Please design the pin on which a belt idler turns, at the end of a cutting machine's bridge. One machine needs one, so 40 a year.

Measure from the face of the aluminium mount. The mount is 25.4 thick and has a slot 15.2 wide through it, with 6 of travel along the belt. The pin stands in this slot, is pushed along it by an M6 set screw at half the mount's thickness, and is then clamped. The idler is 31 wide and starts 2.5 off the mount. It holds two 6002 bearings, flush with its faces: bore 15, inner ring about 20 across, outer ring starting at 21.

Both belt runs pull the same way at the idler's middle, with 600 N each at rest and up to about 1,000 N each at the drive's peak. The bearings must not be squeezed endwise. Splashes of water and cleaner reach it.

Both the slot and the bearings ask for 15 mm, so the pin is 15 mm at each end of a collar. It is turned from 304 bar, which stands the splashes.

The 25 mm collar bears on the mount beside the slot. On its idler side a low step, 19 mm across, touches only the inner ring of the first bearing. The foot is 24.4 mm long in a 25.4 mm mount. It ends 1 mm short, so a screw and washer in its M8 thread clamp the mount and not the pin's own end.

The bearing end is 31.2 mm long. A washer under an M6 screw seats on the pin and leaves the 31 mm idler 0.2 mm of float.

At the drive's peak the belt pulls 2,000 N at 18 mm from the mount, so 36 N m bends a 15 mm section: about 109 MPa, a little over half the steel's yield of about 205 MPa. Both threaded holes stop short of that section.

The model, in CadQuery:

```python
"""X axle."""

import cadquery as cq

PITCH = {6: 1, 8: 1.25}
LEAD_IN = 0.5
IDLER_BEARING = (15, 32, 9)
PULLEY_W = 31
IDLER_FLOAT = 0.2
MOUNT_T = 25.4
MOUNT_GAP = 2.5


def tap(body, face, m, depth):
    """A blind thread, drilled two and a half pitches deeper."""
    body = body.faces(face).workplane(origin=(0, 0, 0)).hole(m, depth)
    return body.faces(face).workplane(origin=(0, 0, 0)).hole(round(m - PITCH[m], 1), depth + 2.5 * PITCH[m])


def axle():
    """Its shoulder is z = 0, and the mount's face z = -2.5; beyond the shoulder the idler's bearings are left a little end float."""
    tip = PULLEY_W + IDLER_FLOAT
    foot = 1 - MOUNT_GAP - MOUNT_T
    r = IDLER_BEARING[0] / 2
    flange_r = 25 / 2
    shoulder_r = 19 / 2
    pin = (
        cq.Workplane("XZ")
        .polyline([
            (0, foot),
            (r - LEAD_IN, foot),
            (r, foot + LEAD_IN),
            (r, -MOUNT_GAP),
            (flange_r - LEAD_IN, -MOUNT_GAP),
            (flange_r, -MOUNT_GAP + LEAD_IN),
            (flange_r, -0.6 - LEAD_IN),
            (flange_r - LEAD_IN, -0.6),
            (shoulder_r, -0.6),
            (shoulder_r, 0),
            (r, 0),
            (r, tip - LEAD_IN),
            (r - LEAD_IN, tip),
            (0, tip),
        ])
        .close()
        .revolve(360, (0, 0, 0), (0, 1, 0))
    )
    pin = tap(pin, "<Z", 8, 18)
    return tap(pin, ">Z", 6, 16)


result = axle()
```
